This is the bumper round the foot of a 38 kg lobby robot: it must shift when touched, so that switches behind it stop the wheels.

Datum: floor, midway between the drive wheels; y rearward.
- Base cover above: lower edge 46 high, outline through (0, -185), (±275, -45), (±183, 121), (0, 286). Don't rub on it; touch obstacles first.
- Hangs from four rubber mounts ending 21 high, M4 threads at (±35, -148), (±128, 135).
- Must float 3 mm each way, then stop on two 19 mm posts at (0, -115), (0, 210), which end 16 high.
- Switch plungers press on its inside 36 high.
- Pass: tyres 42 × 140 at (±190, 0), which rise 10 and drop 17 on their springs; casters sweeping 41 radius at (±182, -123), (±84, 199); omni wheels 50 across, 31 wide with forks, at (±106, -162); a downward sensor at (0, 255).
- Ground clearance 15 or more.
- Bumps: up to 1,500 N on one post.
- 300 yearly.

The rim needs a wall to be touched and a floor to hang by, so it is a shallow tray, vacuum formed in 3 mm ABS. At 300 a year a mould over half a metre wide wouldn't pay. The wall flares upward by 5 to 7 degrees, which frees it from the tool, and its top edge stands about 5 mm outside the cover. It ends 1.5 mm below the cover. At 2 mm outside, a wall, or anything else taller than 46 mm, would hit the cover about 1 mm before the posts stop the rim, which floats 3 mm. At 5 mm the rim still stands more than 1 mm proud when it stops. The designer of the chassis plate, which carries the three switches, is asked to set them 3 mm farther out, so that their plungers still reach the wall. The bottom edge is rounded to 6 mm.

The floor is 18 to 21 high, right under the mounts. Its post holes are 27 mm, and a steel washer over each is 25 mm inside, which gives the 3 mm of float round a 19 mm post. Wheel openings add 4 mm to each caster's sweep and to the tyres' sides, so nothing rubs when the rim is pushed over. Lengthwise, a tyre that has dropped 17 mm reaches 64 mm from the middle at the floor's height, and its opening 68 mm.

In a hard bump 1,500 N over 19 × 3 mm would be 26 MPa. But a 19 mm post in a 25 mm hole touches a strip only about 6 mm wide, which makes about 80 MPa, and ABS yields at about 40. The post would dent a bare edge. So a plain M24 steel washer, 25 mm inside, 44 mm outside and 4 mm thick, is bonded on the floor over each post hole. The hole in the ABS is 2 mm wider than the washer's, so the post bears on steel alone. The bond carries 1,500 N over about 950 mm², or 1.6 MPa; a two-part acrylic glue, which grips both ABS and steel, holds several times that. A stepped plug, 25 and 27 mm, centres the washer while the glue sets. This edge still needs a bump test.

The model, in CadQuery:

```python
"""Rim."""

import math
import cadquery as cq

FORMED = 3
SEAM = 0.25
CLEAR = {2.5: 2.9, 3: 3.4, 4: 4.5, 5: 5.5, 6: 6.6}


def row(z, half, front, back, y=0, lobes=0.0):
    """A section: height, half width, depth in front and behind, middle, and three lobes."""
    return (z, half, front, back, y, lobes)


RIM_Z = 18
BASE_Z = 46
# rows, sections in the loft, points round each
SKIN = ((row(RIM_Z, 257, 254, 230, y=24, lobes=0.158), row(32, 259, 256, 232, y=24, lobes=0.158), row(56, 261, 258, 234, y=24, lobes=0.158)), 4, 30)  # its edge stands 5 outside the base, more than it floats
WHEEL_D = 140
WHEEL_W = 42
WHEEL_X = 190


def both(*points):
    """Each point and its mirror image across the middle plane."""
    return [(side * x, *rest) for x, *rest in points for side in (1, -1)]


CASTERS = both((182, -123), (84, 199))
CASTER_D = 50
CASTER_TRAIL = 16
OMNIS = both((106, -162))
OMNI_W = 26
RIM_SPACERS = both((35, -148), (128, 135))
RIM_FLOAT = 3
RIM_GAP = 1.5
RIM_STOPS = [(0, -115), (0, 210)]
RIM_STOP_D = 19.05
RIM_STOP_WASHER = round(RIM_STOP_D) + 2 * RIM_FLOAT  # bore of the M24 steel washer bonded over each hole, which takes the blow of the post
RIM_STOP_HOLE = RIM_STOP_WASHER + 2  # wider, so that the post never meets the plastic
REAR_CLIFF = (0, 255)


def evened(rows, count):
    """Rows at even steps on a smooth curve through the given ones."""
    steps = [math.hypot(b[0] - a[0], max(abs(v - u) for u, v in zip(a[1:4], b[1:4]))) for a, b in zip(rows, rows[1:])]
    rates = [[(v - u) / h for u, v in zip(a, b)] for a, b, h in zip(rows, rows[1:], steps)]
    slopes = [rates[0], *([(p * k + q * h) / (h + k) if p * q else 0 for p, q in zip(a, b)] for a, b, h, k in zip(rates, rates[1:], steps, steps[1:])), rates[-1]]
    out = []
    for i in range(count):
        s, k = i * sum(steps) / (count - 1), 0
        while k < len(steps) - 1 and s > steps[k]:
            s, k = s - steps[k], k + 1
        t, h = s / steps[k], steps[k]
        out.append([(1 + 2 * t) * (1 - t) ** 2 * a + t * (1 - t) ** 2 * h * p + t * t * (3 - 2 * t) * b + t * t * (t - 1) * h * q for a, b, p, q in zip(rows[k], rows[k + 1], slopes[k], slopes[k + 1])])
    return out


def on_section(section, angle):
    z, half, front, back, y, lobes = section
    c, s = math.cos(angle), math.sin(angle)
    r = 1 - lobes * math.sin(3 * angle) + lobes / 15 * math.cos(6 * angle)
    depth = (back + front) / 2 + (back - front) / 2 * s
    return cq.Vector(half * r * c, y + depth * r * s, z)


def skin(wall=0.0):
    """The smooth outer body, or what lies a wall inside it. Its ends are flat."""
    rows, along, around = SKIN
    sections, wires = evened(rows, 10 * (along - 1) + 1), []
    last = len(sections) - 1
    for i in range(0, len(sections), 10):
        below, here, above = sections[max(i - 1, 0)], sections[i], sections[min(i + 1, last)]
        points = []
        for a in (2 * math.pi * k / around for k in range(around)):
            rise = on_section(above, a) - on_section(below, a)
            normal = (on_section(here, a + 0.01) - on_section(here, a - 0.01)).cross(rise).normalized()
            point = on_section(here, a) - normal * wall
            if i in (0, last):
                point = point + rise * (wall * normal.z / rise.z)
            points.append(point)
        edge = cq.Edge.makeSpline(points, periodic=True, parameters=list(range(around + 1)))
        wires.append(cq.Wire.assembleEdges([edge]))
    return cq.Solid.makeLoft(wires)


def below(z):
    """Everything from the ground up to a height."""
    return cq.Workplane("XY").box(800, 800, z, centered=(True, True, False))


def rim_body(wall=0.0):
    body = cq.Workplane(obj=skin(wall))
    if wall:
        body = body.cut(below(RIM_Z + wall))
    return body.faces("<Z").edges().fillet(2 * FORMED - wall)


room = RIM_FLOAT + 1
height = RIM_Z + FORMED + 1

# wheels, casters and the rear cliff sensor
openings = (
    cq.Workplane("XY")
    .pushPoints(both((WHEEL_X, 0)))
    .rect(WHEEL_W + 2 * room, WHEEL_D - room)
    .extrude(height)
    .pushPoints(OMNIS)
    .rect(OMNI_W + 6 + 2 * room, CASTER_D + 2 * room)
    .extrude(height)
    .edges("|Z")
    .fillet(8)
)
casters = cq.Workplane("XY").pushPoints(CASTERS).circle(CASTER_D / 2 + CASTER_TRAIL + room).extrude(height)
rear_cliff = cq.Workplane("XY").pushPoints([REAR_CLIFF]).circle(9).extrude(height)
spacer_holes = cq.Workplane("XY").pushPoints(RIM_SPACERS).circle(CLEAR[4] / 2).extrude(height)
stop_holes = cq.Workplane("XY").pushPoints(RIM_STOPS).circle(RIM_STOP_HOLE / 2).extrude(height)

result = (
    rim_body()
    .intersect(below(BASE_Z + SEAM - RIM_GAP))
    .cut(rim_body(FORMED))
    .cut(openings)
    .cut(casters)
    .cut(rear_cliff)
    .cut(spacer_holes)
    .cut(stop_holes)
)
```
